The foot of a landing fin needs a sole that grips wet paving and wears in place of the fin; there are two such fins on each 7 kg aircraft, so 100 soles a year. The foot is a flat aerofoil 100 mm long and 10.6 mm at its widest, with a 1 mm blunt trailing edge; measured from that edge, a carbon tube ends flush with the foot at 62 mm, and 6.2 mm shafts at 47 and 77 mm lead up to the M3 button screws that hold the fin, which a 2 mm hexagon key must still reach with the sole glued on. One foot may take 206 N in a hard landing.

EPDM stands sun, rain and cold and grips paving, so it suits a sole that lives outdoors. The shape is flat, and a laser cuts it from 1.5 mm sheet without a tool.

The outline follows the foot, 100 mm long and 10.6 mm wide, so that no rubber edge sticks out to peel. That gives about 740 mm² of contact, and 206 N presses it with 0.3 MPa. The sheet is thin because a thick, soft sole under so narrow a foot would let the fin rock sideways.

Two 3.4 mm holes lie at 47 and 77 mm. They pass the 2 mm key but not the 5.7 mm screw heads, so a loosened screw stays inside the fin and isn't lost on the pad. The rubber is left whole under the carbon tube, whose hard end would otherwise strike the ground.

CAD program (FreeCAD, mm):

```python
"""Body fin pad."""

import math

import FreeCAD as App
import Part
from FreeCAD import Vector

EDGE = 1.0  # thickness of the trailing edges
FIN_SHAPE, FIN_THICK = (2.95, 2.6, 2.4, 2.6), 0.1
M3_FREE = 3.4
FIN_CHORD = 100
FIN_SCREWS = (47, 77)
PAD = 1.5


def ordinate(u, weights):
    n = len(weights) - 1
    return math.sqrt(u) * (1 - u) * sum(w * math.comb(n, k) * u**k * (1 - u) ** (n - k) for k, w in enumerate(weights))


def section(point, at, count=15):
    """The outline of a skin at one station."""
    sides = [[point(at, (k / (count - 1)) ** 2, side) for k in range(count)] for side in (1, -1)]
    curves = []
    for row in sides:
        curve = Part.BSplineCurve()
        curve.interpolate(Points=row, Parameters=[float(k) for k in range(count)])
        curves.append(curve.toShape())
    end = Part.LineSegment(sides[0][-1], sides[1][-1]).toShape()
    return Part.Wire([curves[0], end, curves[1]])


def fin_skin(tail, chord, z0, z1):
    """A fin with an upright trailing edge."""

    def point(z, u, side):
        return Vector(tail + chord * (1 - u), side * (chord * FIN_THICK / 2 * ordinate(u, FIN_SHAPE) + EDGE / 2 * u), z)

    return Part.Face(section(point, z0, 11)).extrude(Vector(0, 0, z1 - z0))


def post(d, x, y, z0, z1):
    return Part.makeCylinder(d / 2, z1 - z0, Vector(x, y, z0))


chord = FIN_CHORD
key_holes = FIN_SCREWS

pad = fin_skin(0, chord, 0, PAD)
for x in key_holes:
    pad = pad.cut(post(M3_FREE, x, 0, 0, PAD))

result = pad
Part.show(result)
```
